- Seals an oval suction foot against creased paper and woven sacks.
- It lives in an open channel under the foot's plate. Datum: the plate's underside, at the foot's centre.
- The channel's outer wall has an inner face of 352 × 226 mm and is 37 mm deep. Its inner wall has an outer face of 316 × 190 mm and is 45 mm deep. Both have round ends.
- The sack comes to rest on a mesh 47.5 mm below the datum. The seal must touch at least 8 mm before that.
- Vacuum inside, to 400 mbar.
- It must stay in when the foot hangs free, and a user must be able to change it by hand.
- 60 a year, and spares.

Creases need a soft, deep lip, so this is closed-cell sponge: it gives way locally and lets no air through its own body.

The channel is 18 mm wide. A strip 20 mm thick is squeezed by a tenth, which holds it by friction alone, with no glue to scrape off at a change. The inner wall backs it against the vacuum.

It is 57 mm high and its top edge rests on the plate. It therefore stands 20 mm out of the outer wall and 9.5 mm beyond the mesh. The sack compresses it by that much and then bears on metal, so the sponge isn't crushed further.

A whole oval cut from sheet would waste its middle. A straight strip about 909 mm long is cut instead, laid round a form, and its ends are glued in a butt joint on a straight side, away from the bends.

The model, in FreeCAD:

```python
"""Foot seal."""

import FreeCAD as App
import Part
from FreeCAD import Vector

FOOT_L = 356
RIM_H = 37
RIM_T = 2
SEAL_DROP = 20
FOOT_W, SEAL_T, SEAL_JOINT = 230, 20, -15
SEAM = 0.2  # the seal's glued butt is drawn this far open
FOOT_STRAIGHT = FOOT_L - FOOT_W
SEAL_H = RIM_H + SEAL_DROP
SEAL_INSET = RIM_T - 1.5


def oval(inset, h):
    """A solid oval of the foot's shape, that far in from its edge."""
    x, r = FOOT_STRAIGHT / 2, FOOT_W / 2 - inset
    wire = Part.Wire([
        Part.LineSegment(Vector(-x, -r, 0), Vector(x, -r, 0)).toShape(),
        Part.Arc(Vector(x, -r, 0), Vector(x + r, 0, 0), Vector(x, r, 0)).toShape(),
        Part.LineSegment(Vector(x, r, 0), Vector(-x, r, 0)).toShape(),
        Part.Arc(Vector(-x, r, 0), Vector(-x - r, 0, 0), Vector(-x, -r, 0)).toShape(),
    ])
    return Part.Face(wire).extrude(Vector(0, 0, h))


def make_foot_seal():
    """A strip of closed-cell sponge, butted at the front; it pulls out of its channel to be changed. The lip that meets the sack is z = 0, and the plate's underside z = 57."""
    ring = oval(SEAL_INSET, SEAL_H).cut(oval(SEAL_INSET + SEAL_T, SEAL_H))
    seam = Part.makeBox(SEAM, SEAL_T + 2 * SEAL_INSET, SEAL_H + 2,
                        Vector(SEAL_JOINT - SEAM / 2, -FOOT_W / 2, -1))
    return ring.cut(seam)


result = make_foot_seal()
Part.show(result)
```
